The lid of a spin coater needs a base ring that carries its clear hood over a bowl of 282 mm bore and sheds developer drops back into it; 150 a year. With the underside as datum, 3 mm over the deck, and 0° toward the hinge, it receives the hood's flange, 260.8 mm across, 3 mm thick and 252 mm inside, hangs from three lugs at radius 143 mm and -90°, 0° and 90°, each with M3 screws 9.3 mm to either side, holds a 6 x 3 mm magnet at radius 147 mm and 191.25°, 2 mm above the datum, and presses a switch roller with its rim at radius 151 mm near 0°, 7 mm up. The hinge's friction can hold 1.7 N m of the ring's own weight, 168 mm from the ring's centre.

Weight rules out steel. In 9.53 mm aluminium plate the ring weighs about 0.49 kg and loads the hinge with 0.8 N m; in steel it would be 2.4 N m, and the lid would drop.

A laser-cut blank of 6061 is turned on the large lathe, since the seat, step and groove are round and the switch's roller needs a smoother rim than the laser leaves. The seat is 261.2 mm across and 3 mm deep, so the flange lies flush, and four M5 threads just outside it take screws whose heads overlap the flange.

Underneath, the bore is stepped back to 130.6 mm radius, 1.5 mm deep. Drops let go at that edge, inside the bowl's 141 mm. A groove at 147 mm stops what creeps further out; sixteen shallow notches lie along it. The magnet's pocket, 5 mm deep, sits between two of them.

Electroless nickel protects the aluminium, which developer would attack.

The model, in CadQuery:

```python
"""Lid ring."""

import math

import cadquery as cq

PLATE_T = 9.53
PIPE_D = 9.73
PIPE_PITCH = 0.907
THREADS = {2: (0.4, 1.6), 2.5: (0.45, 2.05), 3: (0.5, 2.5), 4: (0.7, 3.3), 5: (0.8, 4.2), 6: (1, 5), 8: (1, 7), PIPE_D: (PIPE_PITCH, 8.8), 64: (1.5, 62.5)}  # pitch, core
MAGNET_SEAT = (6.1, 5)
MAGNET_TURN = 191.25
RING_IN = 127
RING_OUT = 151
RING_SEAT_R = 130.6
RING_SEAT_H = 3
RING_SCREW_R = 134.2
DRIP_R, DRIP_W, DRIP_H = 147, 2.5, 1.5
NOTCHES, NOTCH_L, NOTCH_W, NOTCH_H = 16, 7, 4, 2
ADJUSTER_R = 143
ADJUSTER_ANGLES = (-90, 0, 90)
LUG_SCREW_Y = 9.3
BOTTOM = cq.Workplane("XY")
TOP = cq.Workplane("XY", origin=(0, 0, PLATE_T))


def polar(radius, angle, y=0):
    """A place on a circle, with x pointing outward."""
    a = math.radians(angle)
    return (radius * math.cos(a) - y * math.sin(a), radius * math.sin(a) + y * math.cos(a))


def core_depth(d, depth):
    """A core hole runs on under the tap's tip."""
    return depth + round(1.6 * THREADS[d][0], 1)


def tapped_hole(places, d, depth):
    """A blind thread at each of the places."""
    return places.cboreHole(THREADS[d][1], d, depth, core_depth(d, depth))


ring = cq.Workplane("XY").circle(RING_OUT).circle(RING_IN).extrude(PLATE_T)
ring = ring.copyWorkplane(TOP).circle(RING_SEAT_R).cutBlind(-RING_SEAT_H)

# drip groove, and a step that sheds drops into the bowl
ring = ring.copyWorkplane(BOTTOM).circle(DRIP_R + DRIP_W / 2).circle(DRIP_R - DRIP_W / 2).cutBlind(DRIP_H)
ring = ring.copyWorkplane(BOTTOM).circle(RING_SEAT_R).cutBlind(DRIP_H)
ring = (
    ring.copyWorkplane(BOTTOM)
    .polarArray(DRIP_R, 0, 360, NOTCHES)
    .slot2D(NOTCH_L, NOTCH_W, 90)
    .cutBlind(NOTCH_H)
)

ring = tapped_hole(ring.copyWorkplane(TOP).polarArray(RING_SCREW_R, 45, 360, 4), 5, 7.2)
lug_screws = [polar(ADJUSTER_R, angle, y) for angle in ADJUSTER_ANGLES for y in (-LUG_SCREW_Y, LUG_SCREW_Y)]
ring = tapped_hole(ring.copyWorkplane(TOP).pushPoints(lug_screws), 3, 6)

ring = (
    ring.copyWorkplane(BOTTOM)
    .pushPoints([polar(DRIP_R, MAGNET_TURN)])
    .circle(MAGNET_SEAT[0] / 2)
    .cutBlind(MAGNET_SEAT[1])
)

result = ring
```
